Levelling links on a palletizing arm swing on pins, each held at one end only. Measure from the outer face of the boss that holds the pin.

- Boss: bore 36 H7, 36 mm long, outer face 78 mm across and free for the pin's use.
- Link eye: begins at 39 mm and ends at 89 mm, where a cap closes it.
- In the eye: a lip seal for a 30 mm shaft at 39 to 46 mm; two tapered roller bearings of 25 mm bore, with a spacer, at 46 to 79 mm; then a 1.25 mm tab washer and a KM5 nut (M25 × 1.5, 7 mm).
- Load: 1.5 kN at rest, 4.5 kN in an emergency stop, across the pin at the eye's middle.
- The pin must come out from the boss side for repair.
- 1,200 a year.

Since the pin may be held only in the boss and must leave from that side, it gets a flange: 68 × 6 mm, with eight holes for M6 screws on a 54 mm circle.

From there it steps down: 35.93 mm in the boss, 30 mm under the seal, 25 mm through the bearings. Each step lets the next part pass, and the last shoulder sets the first bearing. The end has 9.5 mm of M25 × 1.5 thread and a 6 mm slot for the washer's tab. It stops 0.8 mm inside the eye, clear of the cap.

The slot is 3 mm deep with a flat floor, 9.5 mm from the axis; the washer's 5 mm tab ends at 10.5 mm. A 5 mm slot with a half-round floor at 10.2 mm would be only 2.4 mm wide there, and the washer would not go on. The slot is 12 mm long, so that its round end clears the tab; it runs 2.8 mm under the second bearing.

The 25 mm section at the shoulder is the weakest. The load acts 18 mm beyond it: 4,500 × 18 / 1,534 = 53 N/mm². 42CrMo4 bar as sold, at 30 HRC, carries that easily and needs no hardening after turning. Only the bearing seat and the seal's land are ground.

The model, in OpenSCAD:

```openscad
// Link pin. The boss's outer face is z = 0; the pin runs from it toward -z, and its flange lies above.

$fn = 180;
eps = 0.01;

CLEAR_6 = 6.6;
PIN_FIT = 0.07;
LINK_EYE = 50;
HOST = 36;
PIVOT_GAP = 3;
LINK_BEARING = [25, 47, 15, 11.5];  // 32005: bore, outside, width, width of the cup
LINK_SEAL = [30, 44, 7];
LINK_CONE_AT = 7;
LINK_SLEEVE = 3;
LINK_NUT_AT = LINK_CONE_AT + 2 * LINK_BEARING[2] + LINK_SLEEVE;
PIN_D = 36;
PIN_FLANGE = [68, 6];
PIN_SPOTS = [27, 8];  // radius, count
PIN_SLOT = [6, 9.5];  // width, and its floor from the axis
PIN_END = -HOST - PIVOT_GAP - LINK_EYE + 0.8;
PIN_THREAD = LINK_EYE - 0.8 - LINK_NUT_AT + 0.3;

module stadium(length, width) {
    hull()
        for (side = [-1, 1])
            translate([side * (length - width) / 2, 0])
                circle(d = width);
}

module pin_profile() {
    flange = PIN_FLANGE[0] / 2;
    body = (PIN_D - PIN_FIT) / 2;
    land = LINK_SEAL[0] / 2;
    seat = LINK_BEARING[0] / 2;
    step = -HOST - 2;
    shoulder = -HOST - PIVOT_GAP - LINK_CONE_AT;
    polygon([
        [0, PIN_END], [seat - 1, PIN_END], [seat, PIN_END + 1], [seat, shoulder],
        [land - 0.5, shoulder], [land, shoulder + 1], [land, step],
        [body - 1, step], [body, step + 1], [body, 0],
        [flange, 0], [flange, PIN_FLANGE[1] - 0.5], [flange - 0.5, PIN_FLANGE[1]], [0, PIN_FLANGE[1]]
    ]);
}

module pin() {
    width = PIN_SLOT[0];
    floor_x = PIN_SLOT[1];
    difference() {
        rotate_extrude() pin_profile();
        for (k = [0 : PIN_SPOTS[1] - 1])
            rotate([0, 0, k * 360 / PIN_SPOTS[1]])
                translate([PIN_SPOTS[0], 0, -eps])
                    cylinder(d = CLEAR_6, h = PIN_FLANGE[1] + 2 * eps);
        // for the tab washer; milled from the side, with its round end beyond the tab
        translate([floor_x, 0, PIN_END])
            rotate([0, 90, 0])
                linear_extrude(height = 5)
                    stadium(2 * (PIN_THREAD + 2.5), width);
    }
}

pin();
```
